Forty thousand of these a year connect a transformer's coil to the meter's wire, at 5 A.

The datum is the outer face of the plastic case; depths run inward. The case splits through the terminal's axis. It offers a square recess, 8 mm wide and 2 deep, then a wall 1.8 to 1.9 mm thick with a 7.2 mm hole, then two cheeks 8 mm apart and 2.7 long. The plastic stands about 40 MPa. The coil begins 16 mm in.

Outside, an M4 x 0.7 screw, 10 mm long, clamps wire up to 2.8 mm thick under a 0.8 mm washer. The washer's two lips are 0.7 mm deep and 8.4 apart, and must clear the case when no wire is fitted. The screw is tightened to 1.2 N m. The coil's 1.3 mm wire is soldered on before the terminal goes into the case.

Torque goes into plastic, so the terminal needs long flats. It is turned from 8 mm square brass bar, whose own flats remain on head and collar. The head is sunk 2 mm and the collar is 2.2 long: 6 x 1200 / (64 x 4.2) = 27 MPa, within the plastic's 40.

Between them a 7 mm neck passes the wall. It is 2.3 mm long, so that it slips over the wall in spite of draft and plating.

The head is 3 mm thick, so its face stands 1 mm proud and the washer's lips clear the case. Only its corners are coned, which leaves a flat bed for a wire beside the screw.

The 3.5 mm tail has a groove, 1.5 wide and 6 in diameter, for a loop of the coil's wire. The thread runs through all 11 mm, so about 6 mm stays engaged with the screw opened by 2.8.

The model, in CadQuery:

```python
"""Terminal. Turned from square bar; z = 0 is the underside of the head. The flats of head and collar take the screw's torque."""

import cadquery as cq

SQUARE, NECK_D, FACE_D = 8, 7, 9  # only the corners are coned, so that a wire beside the screw lies on the flat
HEAD_L, NECK_L, TAIL_L = 3, 2, 3.5
COLLAR_L = 2.5
NECK_PLAY = 0.3  # off the collar, so that the neck slips over the drafted wall under the head
SOLDER_D, SOLDER_W = 6, 1.5  # a groove in the middle of the tail takes the lead's loop
M4 = 4

cone = cq.Workplane(obj=cq.Solid.makeCone(FACE_D / 2 + HEAD_L, FACE_D / 2, HEAD_L))
head = cq.Workplane("XY").rect(SQUARE, SQUARE).extrude(HEAD_L).intersect(cone)

neck = cq.Workplane("XY").circle(NECK_D / 2).extrude(-(NECK_L + COLLAR_L + TAIL_L))

collar = (
    cq.Workplane("XY")
    .workplane(offset=-NECK_L - NECK_PLAY)
    .rect(SQUARE, SQUARE)
    .extrude(-(COLLAR_L - NECK_PLAY))
)

groove = (
    cq.Workplane("XY")
    .workplane(offset=-NECK_L - COLLAR_L - TAIL_L / 2 - SOLDER_W / 2)
    .circle(NECK_D)
    .circle(SOLDER_D / 2)
    .extrude(SOLDER_W)
)

terminal = (
    head.union(neck)
    .union(collar)
    .cut(groove)
    .faces(">Z")
    .workplane(origin=(0, 0, HEAD_L))
    .hole(M4)
)

result = terminal
```
